The frame round an incubator's mouth closes the cabinet between painted side panels 478 mm apart, from the kick panel at z 105 mm above the bench to the top at z 584, and surrounds a chamber 370 x 385 mm inside, corner radius 32, centred at z 343.5, with 0.8 mm walls and a 4 mm gasket leg outside them, to be squeezed to 3.2 mm. Magnets in the outer door's gasket, 224 to 234 mm from the centreline, must hold on its face. M4 screws enter from the sides 16 mm behind the face, at z 321 and 568 for the side panels and z 115, 155, 487 and 527 for outer-door hinges (119 N each), and from the front at x 213, z 218.5 ±18 and 468.5 ±18 for glass-door hinges ((21 x 205 + 50 x 405)/250 = 98 N) and x 205, z 328 and 392 for a latch keeper, mirrored for change of hand. Four dome plugs with 12 mm heads snap into 5.4 mm holes in the face at x ±215, z 160.5 and 526.5; 3,000 a year.

The outer door is held by magnets alone, so the frame must be magnetic. That rules out 304 stainless, and it is 1 mm DC01 steel, laser cut, folded and powder coated.

The opening is 378 x 393 mm with 36 mm corners. That is 4 mm outside the chamber's inner face all round, which takes the 0.8 mm wall and squeezes the gasket leg to 3.2 mm. All holes in the face lie within 216 mm of the centreline, so the magnets meet unbroken sheet. The four dome plugs sit at x 212, not at the brief's 215. There their heads would reach 215 + 6 = 221 mm, 1 mm under the door's gasket, whose inner edge is at 220 mm, and would lift it. At x 212 they end at 218 mm, 2 mm clear, and no other part depends on their place.

All four edges are folded back 30 mm. This stiffens a face that is mostly opening, and puts the side screws near the middle of the returns. The width of 477.5 mm leaves 0.25 mm a side for paint.

A thread in 1 mm sheet would hold the hinge loads of about 100 N, but it has only 1.4 turns of M4 and strips at about 1.2 kN (7.8 mm² x 160 MPa). A well tightened screw pulls some 2 kN, so every screw has a clinch nut. There are 24, the same on left and right, so service can move both doors without drilling.

The model, in build123d:

```python
"""Front frame."""

from build123d import *

SHEET = 1
HALF = 240
TOP = 585
INSIDE = HALF - SHEET
FIT = 0.25  # a side, round a painted panel that slides into another
NESTED = 2 * (INSIDE - FIT)
SEAM = 105
FRAME_RETURN = 30
CLINCH = 5.4
WALL = 185
FLOOR = 151
CHAMBER_HEIGHT = 385
CORNER = 32
MID = FLOOR + CHAMBER_HEIGHT / 2
KNUCKLE_GAP = 0.15
GLASS_HINGE_Z = (MID - 125, MID + 125)
GLASS_SCREW_PITCH = 36
GLASS_LEAF_X = 213
LATCH_Z = 360
KEEPER_X, KEEPER_PITCH = 205, 64
DOOR_BACK = -20
DOOR_PIN = 5
DOOR_LEAF = 2
DOOR_HINGE_Z = (135, 507)
DOOR_SCREW_PITCH = 40
DOOR_AXIS = (-HALF - DOOR_LEAF - DOOR_PIN / 2 - KNUCKLE_GAP, DOOR_BACK / 2)
HINGE_REACH = 26


def facing(way, *points):
    """Places on a face, their z pointing out of it."""
    return [Plane(point, x_dir=(0, 1, 0) if way[0] else (1, 0, 0), z_dir=way).location for point in points]


def on_side(side, *points, x=HALF):
    return facing((side, 0, 0), *[(side * x, y, z) for y, z in points])


def on_front(y, *points):
    return facing((0, -1, 0), *[(x, y, z) for x, z in points])


def rearward(x, y, z):
    """Faces the rear, with its y upward."""
    return Plane((x, y, z), x_dir=(-1, 0, 0), z_dir=(0, 1, 0))


def pairs(middles, pitch):
    return [middle + side * pitch / 2 for middle in middles for side in (-1, 1)]


SIDES = (-1, 1)
FRAME_SCREWS = [p for s in SIDES for p in on_side(s, (16, 321), (16, 568))]
CABINET_HINGE = {s: on_side(s, *[(DOOR_AXIS[1] + HINGE_REACH, z) for z in pairs(DOOR_HINGE_Z, DOOR_SCREW_PITCH)]) for s in SIDES}
FRONT_PLUGS = on_front(0, *[(s * x, z) for s in SIDES for x, z in ((212, MID - 183), (212, MID + 183), (222, 66))])  # heads of 12 stay clear of the door's gasket, from x 220; those at z 66 are in the kick panel, below this frame
GLASS_LEAF_SCREWS = {s: on_front(0, *[(s * GLASS_LEAF_X, z) for z in pairs(GLASS_HINGE_Z, GLASS_SCREW_PITCH)]) for s in SIDES}
KEEPER_SCREWS = {s: on_front(0, *[(s * KEEPER_X, z) for z in pairs([LATCH_Z], KEEPER_PITCH)]) for s in SIDES}
CUT = Mode.SUBTRACT
UP = (Align.CENTER, Align.CENTER, Align.MIN)


def holes(places, d, reach=4):
    with Locations(*places):
        Cylinder(d / 2, 2 * reach, mode=CUT)


def pad(plane, width, height, corner, depth, draft=0, mode=Mode.ADD):
    """A rounded rectangle on a plane, extruded."""
    with BuildSketch(plane, mode=Mode.PRIVATE) as outline:
        RectangleRounded(width, height, corner)
    extrude(outline.sketch, depth, taper=draft, mode=mode)


def strip(plane, t, length, *path):
    """Sheet whose middle follows a path, bent at an inside radius of one thickness."""
    with BuildSketch(plane, mode=Mode.PRIVATE) as section:
        with BuildLine():
            FilletPolyline(*path, radius=1.5 * t)
        trace(line_width=t)
    extrude(section.sketch, length, dir=plane.z_dir)


def panel(plane, width, height, t, **flanges):
    """A sheet by its outside sizes. right, high, left, low: that edge's flange, as its depth (negative: bent
    the other way), or as depth and how far it is cut back at its lower and its upper end."""
    with Locations(plane):
        Box(width, height, t, align=UP)
    edges, root = ["right", "high", "left", "low"], 2.5 * t
    for k, name in enumerate(edges):
        if name not in flanges:
            continue
        reach, half = (width / 2, height / 2) if k % 2 == 0 else (height / 2, width / 2)
        depth, *trims = flanges[name] if isinstance(flanges[name], tuple) else (flanges[name], 0, 0)
        first, last = [max(trim, root * (edges[(k + turn) % 4] in flanges)) for trim, turn in zip(trims[::1 if k in (0, 3) else -1], (-1, 1))]
        edge = plane.location * Rot(0, 0, 90 * k) * Pos(reach, 0, 0)
        with Locations(edge * Pos(-root / 2, (first - last) / 2, 0)):
            Box(root, 2 * half - first - last + 2 * root, t, align=UP, mode=CUT)
        strip(Plane(edge * Pos(0, half - last, 0) * Rot(90, 0, 0)), t, 2 * half - first - last,
              (-root, t / 2), (-t / 2, t / 2), (-t / 2, depth if depth > 0 else depth + t))


high = TOP - SHEET
with BuildPart() as frame:
    panel(rearward(0, 0, (SEAM + high) / 2), NESTED, high - SEAM, SHEET,
          left=FRAME_RETURN, right=FRAME_RETURN, high=FRAME_RETURN, low=FRAME_RETURN)
    pad(Plane.XZ.shift_origin((0, 0, MID)), 2 * (WALL + 4), CHAMBER_HEIGHT + 8, CORNER + 4, -SHEET, mode=CUT)
    holes(FRAME_SCREWS + FRONT_PLUGS, CLINCH)
    for side in SIDES:  # the doors can be hung on either side
        holes(CABINET_HINGE[side] + GLASS_LEAF_SCREWS[side] + KEEPER_SCREWS[side], CLINCH)

result = frame.part
```
